Design the tube carrier of a vacuum centrifuge that dries samples in open microtubes at 2,000 rpm.

- At least 180 tubes, loaded by hand in opposite pairs
- Tube: body 10.8 mm, rim 13 × 1.2 mm, length 40 mm, bore 9 mm, 1.88 ml when full
- Each spinning tube keeps at least 1.4 ml
- At least 300 × g at every tube mouth
- Hub: flange 79 mm across, spigot 53.9 mm, four M4 threads on a 68 mm circle
- Chamber: 390 mm across; its floor lies 25 mm below the hub's flange face, the window 90 mm above it
- Water and ethanol vapour, spills, up to 80 °C
- Light enough to lift out with one hand
- 300 a year

Four rows at radii of 152, 129, 106 and 83 mm hold 68 + 56 + 44 + 32 = 200 tubes. Every count is even, so each hole has an opposite one. The innermost mouths run at about 81 mm: 0.081 × 209² / 9.81 = 361 × g.

The liquid surface stands upright at speed. With bores 45° from the axis it cuts off π × 0.45³ = 0.29 ml, and 1.59 ml stays. Bores square to the sheet would keep only about 1.1 ml.

The dish is spun from 3 mm 5052-H32, then drilled. Its 20° slope means the drill enters 25° off square, where a flat disc would need 45°. Each 11.1 mm hole has a 13.5 mm rim seat, cut into its inner side, with about 0.8 mm of metal left below.

At the 348 mm rim, ρv² = 2,680 × 36² = 3.5 MPa, a wide margin for holes and tubes. A 54 mm centre hole fits the spigot.

The model, in build123d:

```python
"""Rotor dish; the hub's flange face lies at z = 117, and the rotor's axis is Z."""

from math import cos, radians, sin, tan
from build123d import *

DISH_R, DISH_Z, DISH_FLAT, DISH_T, CONE, HUB_R = 173, 120, 50, 3, 20, 27
TUBE_HOLE = 11.1  # takes 1.5 and 2 ml microtubes
TUBE_ANGLE, RIM_SEAT_D, RIM_SEAT = 45, 13.5, 2.5  # bores and rim seats lean so far from the axis that a spinning open tube keeps 1.59 ml
ROWS = [(152, 68), (129, 56), (106, 44), (83, 32)]
CUT = Mode.SUBTRACT


def polar(r, angle):
    return r * cos(radians(angle)), r * sin(radians(angle))


def ring_of(r, count, start=0):
    return [polar(r, start + 360 * i / count) for i in range(count)]


def tube_places(angle, lift):
    """The rims of tubes that lean so far from the axis, and stand so far over the middle of the sheet."""
    lean = Rot(0, -CONE, 0) * Pos(0, 0, -DISH_T / 2) * Rot(0, CONE - angle, 0) * Pos(0, 0, lift)
    return [Rot(0, 0, 360 * i / n) * Pos(r, 0, DISH_Z + (r - DISH_FLAT) * tan(radians(CONE))) * lean for r, n in ROWS for i in range(n)]


DISH_SCREWS = ring_of(34, 4, 45)
TUBE_SEATS = tube_places(TUBE_ANGLE, RIM_SEAT)


def outline(points):
    """A polygon; a third number rounds that corner."""
    with BuildSketch() as sketch:
        Polygon(*[p[:2] for p in points], align=None)
        for x, y, r in (p for p in points if len(p) == 3):
            fillet(sketch.vertices().sort_by_distance((x, y, 0))[0], r)
    return sketch.sketch


def turned(profile, solid=False):
    with BuildPart() as part:
        with BuildSketch(Plane.XZ):
            add(outline([(0, profile[0][1]), *profile, (0, profile[-1][1])] if solid else profile))
        revolve()
    return part.part


top = [(HUB_R, DISH_Z), (DISH_FLAT, DISH_Z, 12), (DISH_R, DISH_Z + (DISH_R - DISH_FLAT) * tan(radians(CONE)))]
out, down = polar(DISH_T, CONE - 90)
with BuildPart() as part:
    add(turned(top + [(DISH_R + out, top[2][1] + down), (DISH_FLAT + DISH_T * tan(radians(CONE / 2)), DISH_Z - DISH_T, 12 + DISH_T), (HUB_R, DISH_Z - DISH_T)]))
    with Locations(*TUBE_SEATS):
        add(turned([(RIM_SEAT_D / 2, 4), (RIM_SEAT_D / 2, 0), (TUBE_HOLE / 2, -0.7), (TUBE_HOLE / 2, -9)], solid=True), mode=CUT)
    with Locations(*DISH_SCREWS):
        Hole(2.25)

result = part.part
```
